Design the carrier for two paint blocks above the lid of a hull robot's electronics box. Positions are (across, up the hull) from the lid's centre, in mm.

- Supports: four M5 screws at (±30, ±158), on spacers that hold the carrier 20 mm above the lid. The lid is 240 by 330.
- Inlet block: foot 50 by 130, centred at (0, 345), M5 threads at (±17, 310) and (±17, 380).
- Second block: foot 44 by 48, centred at (0, -95), M5 threads at (±14, -111) and (±14, -79).
- A straight 10 mm hexagon key must pass at (0, 310).
- The hoses are tied off 15 to 20 mm beyond the inlet block's upper end. They pull with 1 kN, leaning up to 45 degrees off the plate.
- Salt spray and paint.
- One per robot, 12 a year.

The hose tie settles the section. It sits at 427 mm, 269 mm beyond the last supports, so the pull's square component gives 0.71 kN x 0.269 m = 190 N·m there. A flat 5 mm plate, 96 mm wide less two screw holes, would see about 540 MPa.

Bending both sides down into a channel 24 mm deep brings that to about 135 MPa, against a yield of 193 for 5052-H32. This alloy also takes the bend, at 7.5 mm inside radius, and stands salt air. The sides reach 19 mm below the web, so they clear the lid by 1 mm.

The plate is laser-cut, bent and drilled. Past the inlet block the sides end and a rounded tongue carries a 36 by 10 mm slot for the tie. A 15 mm hole lets the key through. The blocks' screws enter from below.

CAD program (OpenSCAD, mm):

```openscad
// Deck plate.

$fn = 96;
eps = 0.01;

CLEAR_5 = 5.5;  // M5, ISO 273 medium
WHEELBASE = 610;
LOWER_Z = 856.1;
UPPER_Z = LOWER_Z + WHEELBASE;
KEY_HOLE = 13;
BOX_Y = 330;
BOX_Z = LOWER_Z + 300;
BOX_BOSS = 7;
LID_Y = BOX_Y / 2 - BOX_BOSS;
DECK_SCREWS = [for (x = [-30, 30], y = [-LID_Y, LID_Y]) [x, y]];
DECK_T = 5;
DECK_W = 96;
DECK_SIDE = 24;
DECK_R = 7.5;
DECK_END = 410;
DECK_TONGUE = 62;
DECK_TOP = 445;
TONGUE_R = 24;
INLET_Y = 345;
INLET_SCREWS = [for (x = [-17, 17], y = [-35, 35]) [x, INLET_Y + y]];
MANIFOLD_Y = -95;
MANIFOLD_SCREWS = [for (x = [-14, 14], y = [-16, 16]) [x, MANIFOLD_Y + y]];

DECK_BLOCK_SCREWS = concat(INLET_SCREWS, MANIFOLD_SCREWS);
DECK_FOOT = -BOX_Y / 2 - 4;
KEY_Y = UPPER_Z - BOX_Z;  // here a straight hexagon key passes through the inlet block and this plate

half = DECK_W / 2 - DECK_R - DECK_T;  // flat part of the web, between the bends
low = DECK_T - DECK_SIDE;

// Area under a flat top with two bends of radius r
module arch(r, bottom) {
    polygon([
        [-half - r, bottom],
        [half + r, bottom],
        for (a = [0:3.75:90]) [half + r * cos(a), -DECK_R + r * sin(a)],
        for (a = [90:3.75:180]) [-half + r * cos(a), -DECK_R + r * sin(a)]
    ]);
}

module channel() {
    translate([0, DECK_END, 0])
        rotate([90, 0, 0])
            linear_extrude(DECK_END - DECK_FOOT)
                difference() {
                    arch(DECK_R + DECK_T, low);
                    arch(DECK_R, low - eps);
                }
}

// Tapered end of the web, rooted in the channel
module tongue() {
    lean = atan((half - DECK_TONGUE / 2) / (DECK_TOP - DECK_END));
    x = DECK_TONGUE / 2 - TONGUE_R * tan((90 - lean) / 2);
    hull() {
        translate([-half, DECK_END - DECK_T])
            square([2 * half, DECK_T]);
        for (side = [-1, 1])
            translate([side * x, DECK_TOP - TONGUE_R])
                circle(TONGUE_R);
    }
}

// Slot along x, by its overall length
module slot(length, width) {
    hull()
        for (side = [-1, 1])
            translate([side * (length - width) / 2, 0])
                circle(d = width);
}

module web_openings() {
    translate([0, 40])
        rotate(90)
            slot(170, 36);
    translate([0, DECK_TOP - 18])
        slot(36, 10);  // for the tie that takes the hoses' pull
    translate([0, KEY_Y])
        circle(KEY_HOLE / 2 + 1);
    for (p = concat(DECK_SCREWS, DECK_BLOCK_SCREWS))
        translate(p)
            circle(d = CLEAR_5);
}

// a channel, which bears 1 kN from the hoses at its tip
difference() {
    union() {
        channel();
        linear_extrude(DECK_T)
            tongue();
    }
    translate([0, 0, -eps])
        linear_extrude(DECK_T + 2 * eps)
            web_openings();
}
```
